Please design the upright side of the door gasket for a glass-door lab fridge. The four sides form one ring, 1640 x 640 along the centre line of a groove in the door frame's back. We need 4,000 uprights a year, and we can't mould anything longer than about half a metre.

The groove's mouth is 3 wide and 2 deep; behind it is a pocket 5 wide and 6 deep. With the door shut, the cabinet's face stands 11 from the frame. That face is painted steel from 11.5 inside the groove's centre line outward, and a flush PVC strip from there to 53.5 inside it.

A bought magnet strip, 10 x 3, must hold the door shut against the steel. A second seal should close on the PVC. Inside it is +2 to +14 °C, in a room of up to 32 °C, and people wipe it with 70% ethanol. Customers should be able to pull the gasket out and replace it.

The side is 1658 long at its outer edge, far beyond what we can mould, so it is extruded in TPE and mitred at 45 degrees. TPE melts again, so the mitres can be welded into a ring.

A dart holds it in the frame. Its tip is 1.2 wide and enters the 3 mm mouth easily; its barb is 4.4 wide and catches 0.7 behind each lip, yet still pulls out by hand.

The magnet slides into a pocket of 10.4 x 3.4. Only 0.8 of TPE lies between it and the steel, because pull falls quickly with distance. Folded flanks carry the pocket, so the magnet can move to meet the steel. Free, its face stands 11.3 from the frame, against a gap of 11.

The second seal is a hollow bulb, 13 across with a 0.8 wall, centred 18 inside the groove, where it lands on the PVC. The shut door squeezes it to 11, or 15%.

The model, in OpenSCAD:

```openscad
// Gasket stile. x runs along it, y outward from the edge of the door's window, and z = 0 is the door's front.
// The groove's centre line is at y = 62.5, the frame's back at z = -72 and the shut cabinet's face at z = -83.

$fn = 96;

DOOR_T = 70;
WINDOW_H = 1515;
GASKET_OUT = 62.5;
// the gasket's bulb, drawn free: the shut door squeezes it to 11
BULB_IN = 18;
BULB_D = 13;
BULB_WALL = 0.8;
REACH = 100;  // beyond the section, across and deep

function reversed(points) = [for (i = [len(points) - 1 : -1 : 0]) points[i]];

// An outline from its two sides, as (across from the groove's centre line, out from
// the inner end of the groove's mouth, which lies 2 deep in the frame's back);
// they are mirror images unless both are given.
function about_gasket(inner, outer) = [
    for (p = inner) [GASKET_OUT - p[0], DOOR_T + p[1]],
    for (p = reversed(is_undef(outer) ? inner : outer)) [GASKET_OUT + p[0], DOOR_T + p[1]]
];

function bulb(wall, degrees) =
    let (r = BULB_D / 2 - wall)
    [for (a = [0 : 20 : degrees - 20]) [BULB_IN + r * sin(a), 2 + BULB_D / 2 - r * cos(a)]];

DART = [[0.6, -5], [2.2, 0], [1.5, 0], [1.5, 2]];
BELLOWS = [[7, 3.2], [9, 5.5], [6, 8], [6, 13.3]];
GASKET_SECTION = [
    about_gasket(concat(DART, bulb(0, 320), [[14.2, 3.2]], BELLOWS),
                 concat(DART, [[9, 2], [9, 3.2]], BELLOWS)),
    about_gasket(bulb(BULB_WALL, 360), []),
    about_gasket([[5.8, 3.2], [7.7, 5.5], [5, 8]]),
    about_gasket([[5.2, 9.1], [5.2, 12.5]])
];

// One side of a frame, mitred at both ends; length is that of the opening's edge.
module strip(section, length) {
    intersection() {
        rotate([90, 0, 90])
            linear_extrude(height = 2 * length, center = true)
                mirror([0, 1])
                    difference() {
                        polygon(section[0]);
                        for (k = [1 : len(section) - 1])
                            polygon(section[k]);
                    }
        translate([0, 0, -REACH])
            linear_extrude(height = REACH)
                polygon([
                    [-length / 2, 0],
                    [length / 2, 0],
                    [length / 2 + REACH, REACH],
                    [-length / 2 - REACH, REACH]
                ]);
    }
}

strip(GASKET_SECTION, WINDOW_H);
```
